An 80 × 80 mm column carries both arms of a rehabilitation robot, and this part stands it on two floor beams, each 80 mm wide with M8 slots 20 mm either side of its middle line. Measured from the column's centre, the front beam's middle is at 0 and the rear one's 226 mm behind; the column has four M8 threads in its end, at 20 mm either side in both directions, and stands directly over the front beam. Patients who lean forward on both arms put 420 N m on the column's foot; ten are needed a year, for indoor use.

The moment tries to tip the column forward, so the plate must reach back and hold on to the rear beam. It is 160 mm wide and 300 mm long, from the column's front face to 260 mm behind its centre.

Six M8 screws at 62 mm either side go into the beams, clear of the column. If the rear pair takes everything, it pulls 420 / 0.286 = 1,470 N, with the plate tipping about its front edge.

A window of 80 × 156 mm saves 0.5 kg and leaves two strips 40 mm wide. At its front end they bend with 1,470 × 0.176 = 259 N m; at 15 mm thickness that is 86 MPa, about a third of the yield of 6061-T6.

The column's screws come from below, where the plate lies on the beam, so they are countersunk. The outline is cut by laser and the column's holes are drilled.

The part in build123d (millimetres):

```python
"""Foot plate."""

from functools import cache
from typing import NamedTuple
from build123d import *

ELEVATION_Y = 230


class Drive(NamedTuple):
    """Sizes of one drive. z runs from the housing's output face toward the motor; +x is the side on which the leads leave."""

    name: str
    bearing: tuple  # crossed roller bearing: bore, outside, width, rollers' circle, roller
    lip: float  # under the bearing
    lip_bore: float
    boss: float  # of the driven link, and the hub's shoulder
    hub_screw: tuple  # thread, length, circle, head's seat below the face
    pilot: float  # centres the spring
    dowel: tuple  # of the driven link: diameter, length
    twist: tuple  # the two dowels that hold the spring and stop its twist: length, and their pockets in the gear flange
    stop: tuple  # pin's diameter, length, radius
    ring: tuple  # clamp ring: bore, thickness, gap for the encoder's reader
    spring: tuple  # outside, thickness, hub, bore of the rim, screw circle, slot, wrap of a slot, share of the waves
    flange: tuple  # gear flange: rim, room for its screws' heads, their length
    ball: tuple  # the gear flange's sealed bearing: bore, outside, width
    gear: tuple  # strain wave gear: size, ratio, outside, spline's width, screw circle, pitch circle, length, screws, their length
    flex: tuple  # flexspline's boss: outside, bore, thickness, screw circle, screws, thread, their length
    screw: float  # thread of the spring's rim, the spline and the housing
    head: str  # of those screws
    cup: tuple  # the link's cup: bore, outside, screw circle, height, length of its dowel
    brim: tuple  # motor plate: its seat over the spline's, brim, top
    motor: tuple  # diameter, length, pilot, shaft, screw circle, thread, length of the screws

    @property
    def z_ring(self): return self.lip + self.bearing[2]
    @property
    def z_skirt(self): return self.z_ring + self.ring[1]
    @property
    def z_spring(self): return self.z_skirt + 0.5 + RIM_RING
    @property
    def z_flange(self): return self.z_spring + self.spring[1]
    @property
    def z_ball(self): return self.z_flange + self.flange[0] + self.flange[1]
    @property
    def z_lip(self): return self.z_ball + self.ball[2]
    @property
    def z_flex(self): return self.z_lip + BALL_LIP
    @property
    def z_top(self): return self.z_flex + self.gear[6]
    @property
    def z_spline(self): return self.z_top - self.gear[3]
    @property
    def z_brim(self): return self.z_spline + self.brim[0]
    @property
    def z_hat(self): return self.z_top + self.flange[1] + 0.2
    @property
    def z_motor(self): return self.z_hat + self.brim[2]
    @property
    def z_hub(self): return self.lip - RECESS
    @property
    def z_dowel(self): return self.z_flange + TWIST_REACH - self.twist[0]
    @property
    def rim_dowel_hole(self): return max(tight([self.screw]), 2)  # no reamer is smaller
    @property
    def lead_r(self): return self.cup[0] / 2 + 1.5
    @property
    def spline_angles(self): return spaced(self.gear[7], 180 / self.gear[7])
    @property
    def flex_angles(self): return spaced(self.flex[4], 180 / self.flex[4])


SHOULDER = Drive("Shoulder", (40, 65, 10, 52, 3.8), 4, 53, 47, (4, 35, 25, 10), 12, (4, 10), (16, 4.7), (5, 14, 27.5), (57, 3, 12), (70, 8, 33, 59, 64.5, 2.3, 230, 1), (2.5, 2, 10), (35, 44, 5),
                 (20, 100, 70, 6, 62, 50.8, 14, 12, 12), (32, 16, 3, 24, 8, 4, 8), 3, "Button", (75, 87, 81, 36, 10), (2.5, 3, 4), (60, 28, 22, 8, 34, 3, 8))
RECESS = 1.5
LEAD_IN = 0.5
RIM_RING = 1
BALL_LIP = 0.8
TWIST_REACH = 2
DOWEL_GRIP = {2: 0.01, 3: 0.02, 4: 0.02, 5: 0.02}
CLEAR = {2: 2.4, 2.5: 2.9, 3: 3.4, 4: 4.5, 5: 5.5, 6: 6.6, 8: 9}  # ISO 273 medium
CELL = 40
REAR_MEMBER_Y = 640
FOOT_PLATE = (160, 15, 300)
FOOT_SCREW_X = 62
GUIDE_H = 28
PLATE_T = 12
UP = (Align.CENTER, Align.CENTER, Align.MIN)
CUT = Mode.SUBTRACT


def tight(dowel):
    return round(dowel[0] - DOWEL_GRIP[dowel[0]], 2)


def spaced(count, first=0):
    return [first + 360 * k / count for k in range(count)]


def rod(d, z0, z1, mode=Mode.ADD):
    """A cylinder from z0 to z1 at each current location."""
    with Locations((0, 0, min(z0, z1))):
        Cylinder(d / 2, abs(z1 - z0), align=UP, mode=mode)


def bore(d, z0, z1):
    rod(d, z0, z1, CUT)


def sink(d, z, way, size=LEAD_IN):
    """A 45 degree chamfer on the mouth at z of a hole that opens toward way."""
    with Locations(Location((0, 0, z), (0 if way < 0 else 180, 0, 0))):
        Cone(d / 2 + size, d / 2, size, align=UP, mode=CUT)


def outline(points, plane=Plane.XY):
    """A sketch through points (u, v), or (u, v, radius) at a rounded corner."""
    area = sum(p[0] * q[1] - q[0] * p[1] for p, q in zip(points, [*points[1:], points[0]]))
    with BuildSketch() as sketch:
        Polygon(*(p[:2] for p in (points if area > 0 else points[::-1])), align=None)
        for p in points:
            if len(p) > 2 and p[2]:
                fillet(sketch.vertices().sort_by_distance((p[0], p[1], 0))[0], p[2])
    return plane * sketch.sketch


SUNK = 2.24
RIM = SHOULDER.cup[3]
BEAM_Y = ELEVATION_Y + RIM + GUIDE_H + CELL / 2
COLUMN_Y = BEAM_Y + CELL / 2 + PLATE_T + GUIDE_H + CELL
SLOTS_Y = [y + way * CELL / 2 for y in (COLUMN_Y, REAR_MEMBER_Y) for way in (-1, 1)]  # of the two cross members
FOOT_SCREWS = [(way * FOOT_SCREW_X, y) for way in (1, -1) for y in (*SLOTS_Y[:2], SLOTS_Y[3])]


def cores(nx, ny):
    return [((i - (nx - 1) / 2) * CELL, (j - (ny - 1) / 2) * CELL) for i in range(nx) for j in range(ny)]


@cache
def make_foot_plate():
    """Stands the column on both cross members, the floor beams.

    y runs backward, with the column's centre at y = 414; z = 0 is the underside, which lies on the beams.
    """
    half, thick, front = FOOT_PLATE[0] / 2, FOOT_PLATE[1], COLUMN_Y - CELL
    rear = front + FOOT_PLATE[2]
    with BuildPart() as plate:
        extrude(outline([(half, front, 8), (half, rear, 8), (-half, rear, 8), (-half, front, 8)]), thick)
        extrude(outline([(CELL, front + 110, 12), (CELL, REAR_MEMBER_Y, 12), (-CELL, REAR_MEMBER_Y, 12), (-CELL, front + 110, 12)]), thick, mode=CUT)
        with Locations(*FOOT_SCREWS):
            bore(CLEAR[8], 0, thick)
        with Locations(*((x, y + COLUMN_Y) for x, y in cores(2, 2))):
            bore(CLEAR[8], 0, thick)
            sink(CLEAR[8], 0, -1, (SUNK * 8 - CLEAR[8]) / 2)
    return plate.part


result = make_foot_plate()
```
